Join a bought magnet ring to the shaft of a flat outer-rotor motor. Heights z run along the motor's axis.
- Magnet ring: 60 mm outside, z 31 to 41. Its magnets sit in a steel ring of their own, which closes their field, so the cup need not be magnetic.
- Shaft: a 12.04 mm seat from z 39.3 to 42.8, above a 15 mm shoulder.
- The windings inside reach z 42.4 and give off up to 10 W.
- Round the shaft, below z 40.5, there is only a fixed bore of 24 mm to turn in.
- Fixed parts above start at z 45, and others beside it at 63.6 mm across, but for four screw heads at 62.7 mm across, which reach up to z 32.5.
- A sensor above reads a magnet in the shaft's end, so the middle must stay open and free of magnetic material.
- Torque 1.25 N m peak, at up to 1,425 rpm, reversing with every step.
- Two motors in each of 150 products: 300 a year.

The magnets must run true to the shaft, and both seats are round, so I turn the cup. 7075 is light at a radius where weight costs inertia, and it does not disturb the sensor's magnet.

The rim is 62 mm outside, which clears the screw heads beside it by 0.35 mm, and bored to 60.04 for the bonded ring, which stops against a small step at z 41. The web is 1.2 mm thick, from z 43 to 44.2. That leaves 0.6 mm over the windings and 0.8 mm under the parts above.

The hub is 21 mm across, so it turns inside the 24 mm bore. Its 12 mm hole makes a 0.04 mm press on the shaft. About 3 mm of length grips; at a friction of 0.1, 1.25 N m needs 1,250 / (0.1 × 226 × 3) = 18 MPa of pressure, well under what this fit gives.

Six 13 mm holes in the web let air to the windings and take out weight, with 7 mm of metal left between them.

The model, in build123d:

```python
"""Rotor cup."""

import math
from build123d import *

LEAD_IN = 0.4


def polar(r, angles, x=0):
    return [(x + r * math.cos(math.radians(a)), r * math.sin(math.radians(a))) for a in angles]


SLIP = 0.04
MAGNET_RING = (54.6, 60, 31, 41)  # bore, outside, from, to
CUP_D = 62
CUP_WEB = (43, 44.2)
CUP_HUB_D = 21
CUP_SEAT_D = 12
CUP_SEAT_Z = (39.3, 42.8)
CUP_VENTS, CUP_VENT_D = polar(20, range(0, 360, 60)), 13
UP = (Align.CENTER, Align.CENTER, Align.MIN)


def posts(points, d, z0, z1, mode=Mode.ADD):
    with Locations(*[(x, y, min(z0, z1)) for x, y in points]):
        Cylinder(d / 2, abs(z1 - z0), align=UP, mode=mode)


def holes(points, d, z0, z1):
    posts(points, d, z0, z1, Mode.SUBTRACT)


def turned(profile):
    """Revolves a list of (diameter, z) about z."""
    revolve(Face(Wire.make_polygon([(d / 2, 0, z) for d, z in profile])), Axis.Z)


C = LEAD_IN
CUP_INSIDE = [(MAGNET_RING[1] + SLIP + C, MAGNET_RING[2]), (MAGNET_RING[1] + SLIP, MAGNET_RING[2] + C), (MAGNET_RING[1] + SLIP, MAGNET_RING[3]), (MAGNET_RING[1] - 2, MAGNET_RING[3])]
CUP_DISH_D = CUP_HUB_D - 3

(under, top), (foot, face) = CUP_WEB, CUP_SEAT_Z
with BuildPart() as p:
    turned(CUP_INSIDE + [(CUP_INSIDE[-1][0], under), (CUP_HUB_D, under), (CUP_HUB_D, foot), (CUP_SEAT_D, foot), (CUP_SEAT_D, face), (CUP_DISH_D, face),
                         (CUP_DISH_D, top), (CUP_D - 2, top), (CUP_D, top - 1), (CUP_D, MAGNET_RING[2])])
    holes(CUP_VENTS, CUP_VENT_D, under, top)

result = p.part
```
